- Purpose: stiffen the foot of a pedestal's square steel column against its floor plate.
- Datum: the corner where the column's face meets the plate. The column's axis lies 150 mm behind that face, and the column is 1,110 mm tall.
- The part stands upright on the middle of the face, which is flat over 220 mm.
- An 8 mm fillet weld already runs along the corner and must be cleared.
- Anchor nuts with 44 mm washers stand 253 mm out from the face, 57 mm to one side of the part's middle plane, and 310 mm out on that plane. Stay within 220 mm of the face, to leave room for a spanner.
- 20 kN m of overturning moment, in any direction. In the worst case two opposite parts carry all of it.
- People walk past it. Indoors, painted.
- Four per pedestal, 1,200 a year.

A flat plate on edge is stiff in the one direction that matters, so this is a single laser-cut profile in 20 mm S235, welded on both sides to column and floor plate.

It runs 160 mm out and 330 mm up. An 18 mm chamfer at the inner corner clears the column's weld and leaves 142 mm of foot to weld. With two opposite gussets taking everything, each foot sees 20 × 10⁶ / (2 × 239) = 42 kN. Two 8 mm fillets have a throat area of 2 × 5.7 × 142 = 1,620 mm², so the weld carries 26 MPa.

The upper outer corner does little work, so it is cut away at 45°. Radii of 60 mm at both ends of that cut leave no point to catch a passing leg.

The part in build123d (millimetres):

```python
"""Gusset, drawn lying flat: from the datum corner, x runs out from the column and y up it; the middle plane is at z = 10."""

from build123d import *

GUSSET, GUSSET_THICK = [(0, 0), (160, 0), (160, 230), (60, 330), (0, 330)], 20

with BuildPart() as gusset:
    with BuildSketch() as sketch:
        Polygon(*GUSSET, align=None)
        chamfer(sketch.vertices().sort_by_distance((0, 0, 0))[0], 18)  # clears the column's weld
        fillet(sketch.vertices().filter_by(lambda v: v.X > 20 and v.Y > 20), 60)
    extrude(amount=GUSSET_THICK)

result = gusset.part
```
